This shaft carries a turntable's yoke and its motor's rotor, 30 a year, indoors. Heights are from the underside of the lower bearing, 90 mm bore, at 0 to 24 mm. Above it come the rotor hub (95 mm bore, 24 to 72 mm, with a 14 mm keyway), an M115x2 locknut (75 to 94 mm) and an angular contact pair (120 mm bore, 94 to 156 mm; its inner ring may be covered to 138 mm diameter). A fixed 184 mm collar reaches 169.5 mm. The yoke has a 160 mm register, 5 mm deep with its floor at 192 mm, twelve M10 screws at 60 mm radius and an 8 mm dowel at 44 mm. An encoder hub with a 60 mm spigot closes the bottom, with six M5 screws and a 5 mm dowel at 38 mm radius. A 50 mm slip ring passes down the middle. Loads: 1.6 kN, 220 N m overturning, 100 N m drive.

The yoke's angle depends on how truly its seat runs with the bearings, so everything is turned on one piece of C45 tube. The bearing seats and the nut's thread are cut in one chucking; the bearing seats, their shoulder and the spigot's end are then ground in one holding, so that the yoke runs true with the bearings. The bearing seats are masked while the shaft is nickel plated: 10 µm of nickel would add 20 µm to a diameter whose k5 band is 15 µm wide.

Diameters rise from the bottom, 90, 95, 115 and 120 mm, so each part slides on from below. The locknut pulls the angular pair against a 138 mm shoulder. The shaft ends 0.5 mm short of the lower bearing's face, so the encoder hub clamps that bearing and the rotor hub against the shoulder at 72 mm.

The 60 mm bore clears the slip ring by 5 mm all round. At the top, a 192 mm flange overhangs the fixed collar by 4 mm and sheds dirt. The flange's face is 0.3 mm below the yoke, so the yoke bears only on the spigot's end, where its screws pull. The spigot centres the yoke and one dowel sets its angle. A 14 mm key takes the drive: 100 N m at 47.5 mm is 2.1 kN.

CAD program (build123d, mm):

```python
"""Azimuth shaft. The solid's zero is the underside of the lower bearing; the heights named below are from the floor, 54 mm lower."""

import math
from typing import NamedTuple
from build123d import *

EDGE = 0.5  # lead-in on turned edges
SLIP = 0.05  # play on each side between the rotor hub and its seat
TIGHT = 0.006  # is added to the radius of a shaft's bearing seat, ground k5; the bores for the outer rings are H6
REGISTER = 0.07  # comes off the radius of a large spigot that enters a milled bore
PITCH_OF = {3: 0.5, 4: 0.7, 5: 0.8, 6: 1, 8: 1.25, 10: 1.5, 12: 1.5, 16: 2}
CLEARANCE = {3: 3.4, 4: 4.5, 5: 5.8, 6: 6.6, 8: 9, 10: 11}
COUNTERBORE = {3: 6, 4: 8, 5: 9, 6: 10.5, 8: 14, 10: 17.5}
CONE_HEAD = 2.24  # ISO 10642 head, in thread diameters
PAD_Z = 241


class Bearing(NamedTuple):
    bore: float
    outside: float
    width: float
    ball: float
    balls: int
    angular: bool

    @property
    def pitch_r(self):
        return (self.bore + self.outside) / 4

    @property
    def seat_r(self):
        return self.bore / 2 + TIGHT

    @property
    def inner_land(self):
        """Radius to which a shoulder may cover the inner ring."""
        return math.floor(self.pitch_r - 0.3 * self.ball)

    @property
    def outer_land(self):
        """Radius from which a shoulder may cover the outer ring."""
        return math.ceil(self.pitch_r + 0.5 * self.ball)


class Nut(NamedTuple):
    thread: float
    outside: float
    face: float
    height: float


AZ_BEARING = Bearing(120, 180, 28, 18, 22, True)  # 7024 AC P4, sealed
TAIL_BEARING = Bearing(90, 140, 24, 15, 16, False)  # 6018 P5 C3, shielded
AZ_NUT = Nut(115, 150, 137, 19)
FLANGE_D, FLANGE_Z, SPIGOT_D, SPIGOT_H, SHAFT_BORE = 192, 224, 160, 5, 60
FLANGE_RELIEF = 0.3  # the yoke sits on the spigot's end, where its screws are, and its pad stands clear of the flange
AZ_TOP, AZ_SPACER = 210, 6
AZ_SEAT = AZ_TOP - 2 * AZ_BEARING.width - AZ_SPACER
ROTOR_TOP = 126
ROTOR_SEAT_D = 95
SHAFT_END = 54
END_GAP = 0.5  # the shaft ends short, so that the encoder hub clamps tail bearing and rotor hub against the shoulder
TAIL_TOP = SHAFT_END + TAIL_BEARING.width
KEY, KEY_DEPTH, KEY_Z = (14, 9, 32), 5.5, 103  # DIN 6885 A
YOKE_SCREW_R = 60
YOKE_DOWEL_R = 44
HUB_SCREW_R = 38
UP = (0, 0, 1)
DOWN = (0, 0, -1)
RIGHT = (1, 0, 0)


class Holes(NamedTuple):
    """Like holes that enter a face whose outward normal is `way`. `size` is the screw's, or the diameter of a plain or reamed hole."""

    kind: str  # tapped, clear, counterbored, countersunk, reamed or plain
    size: float
    points: list
    way: tuple
    depth: float
    head: float = 0  # depth of a counterbore
    blind: bool = False
    fine: float = 0  # pitch of a fine thread
    mouth: float = 0  # diameter of a 90 degree cone at the face

    @property
    def pitch(self):
        return self.fine or PITCH_OF[self.size]

    @property
    def drilled(self):
        """Diameter and depth of the drilled hole."""
        if self.kind == "tapped":
            return round(self.size - self.pitch + 0.01, 1), self.depth + 3 * self.pitch * self.blind
        if self.kind == "reamed":
            return self.size - 0.2, self.depth + self.blind
        return self.size if self.kind == "plain" else CLEARANCE[self.size], self.depth

    def seats(self, lift=0):
        """Where the screws or pins of these holes sit."""
        return [Plane(Vector(p), z_dir=self.way).offset(lift - self.head).location for p in self.points]


def drill(patterns):
    for holes in patterns.values():
        diameter, depth = holes.drilled
        with Locations(*holes.seats(holes.head)):
            if holes.kind == "counterbored":
                CounterBoreHole(diameter / 2, COUNTERBORE[holes.size] / 2, holes.head, depth)
            elif holes.kind == "countersunk" or holes.mouth:
                CounterSinkHole(diameter / 2, (holes.mouth or CONE_HEAD * holes.size) / 2, depth, 90)
            else:
                Cylinder(diameter / 2, depth, align=(Align.CENTER, Align.CENTER, Align.MAX), mode=Mode.SUBTRACT)
            if holes.kind in ("tapped", "reamed"):
                Cylinder(holes.size / 2, holes.depth, align=(Align.CENTER, Align.CENTER, Align.MAX), mode=Mode.SUBTRACT)


def polar(radius, angle, z=0, across=0):
    c, s = math.cos(math.radians(angle)), math.sin(math.radians(angle))
    return radius * c - across * s, radius * s + across * c, z


def circle_of(count, radius, z, start=0):
    return [polar(radius, start + k * 360 / count, z) for k in range(count)]


def lathe_section(*corners):
    """Corners (r, z), counter-clockwise, with every outside corner broken by EDGE or by its own third number."""
    points = []
    for before, corner, after in zip(corners[-1:] + corners[:-1], corners, corners[1:] + corners[:1]):
        a, b, c = (Vector(p[0], p[1]) for p in (before, corner, after))
        edge = corner[2] if len(corner) > 2 else EDGE
        if edge and b.X > 0 and (b - a).cross(c - b).Z > 0:
            points += [b + (a - b).normalized() * edge, b + (c - b).normalized() * edge]
        else:
            points.append(b)
    return [(round(p.X, 3), round(p.Y, 3)) for p in points]


def half_section(points):
    with BuildSketch(Plane.XZ) as section:
        Polygon(*points, align=None)
    return section.sketch


def up_from(datum, *corners):
    """A lathe section whose corners are given along the joint's axis, drawn from the piece's own datum."""
    return lathe_section(*[(r, z - datum, *edge) for r, z, *edge in corners])


SHAFT_TOP = PAD_Z + SPIGOT_H
RELIEF_W, RELIEF_DEPTH = 4, 1.5  # where a locknut's thread runs out


def nut_seat(nut, start, end):
    """Corners of a locknut's thread from its free end to the far wall of its relief."""
    way = math.copysign(1, end - start)
    return [(nut.thread / 2, start, RELIEF_DEPTH), (nut.thread / 2, end - way * RELIEF_W, 0), (nut.thread / 2 - RELIEF_DEPTH, end - way * RELIEF_W), (nut.thread / 2 - RELIEF_DEPTH, end)]


SHAFT_SECTION = up_from(
    SHAFT_END,
    (SHAFT_BORE / 2, SHAFT_END + END_GAP, 1), (TAIL_BEARING.seat_r, SHAFT_END + END_GAP, 1), (TAIL_BEARING.seat_r, TAIL_TOP + 2), (ROTOR_SEAT_D / 2 - SLIP, TAIL_TOP + 2, 1), (ROTOR_SEAT_D / 2 - SLIP, ROTOR_TOP),
    *nut_seat(AZ_NUT, ROTOR_TOP, AZ_SEAT + 3), (AZ_BEARING.seat_r, AZ_SEAT + 3, 1), (AZ_BEARING.seat_r, AZ_TOP), (AZ_BEARING.inner_land, AZ_TOP), (AZ_BEARING.inner_land, FLANGE_Z),
    (FLANGE_D / 2, FLANGE_Z), (FLANGE_D / 2, PAD_Z - FLANGE_RELIEF), (SPIGOT_D / 2 - REGISTER, PAD_Z - FLANGE_RELIEF), (SPIGOT_D / 2 - REGISTER, SHAFT_TOP, 1), (SHAFT_BORE / 2, SHAFT_TOP, 1))
SHAFT_HOLES = {
    "yoke": Holes("tapped", 10, circle_of(12, YOKE_SCREW_R, SHAFT_TOP - SHAFT_END, 15), UP, 19, blind=True),
    "dowel": Holes("reamed", 8, [(0, YOKE_DOWEL_R, SHAFT_TOP - SHAFT_END)], UP, 12, blind=True),  # the spigot centres the yoke, and one dowel clocks it
    "hub": Holes("tapped", 5, circle_of(6, HUB_SCREW_R, END_GAP, 30), DOWN, 13, blind=True),
    "hub dowel": Holes("reamed", 5, [(HUB_SCREW_R, 0, END_GAP)], DOWN, 8, blind=True),
}
KEYWAY = Plane((ROTOR_SEAT_D / 2 - KEY_DEPTH, 0, KEY_Z - SHAFT_END), x_dir=UP, z_dir=RIGHT)

with BuildPart() as shaft:
    revolve(half_section(SHAFT_SECTION), Axis.Z)
    with BuildSketch(KEYWAY):
        SlotOverall(KEY[2], KEY[0])
    extrude(amount=KEY[1], mode=Mode.SUBTRACT)
    drill(SHAFT_HOLES)

result = shaft.part
```
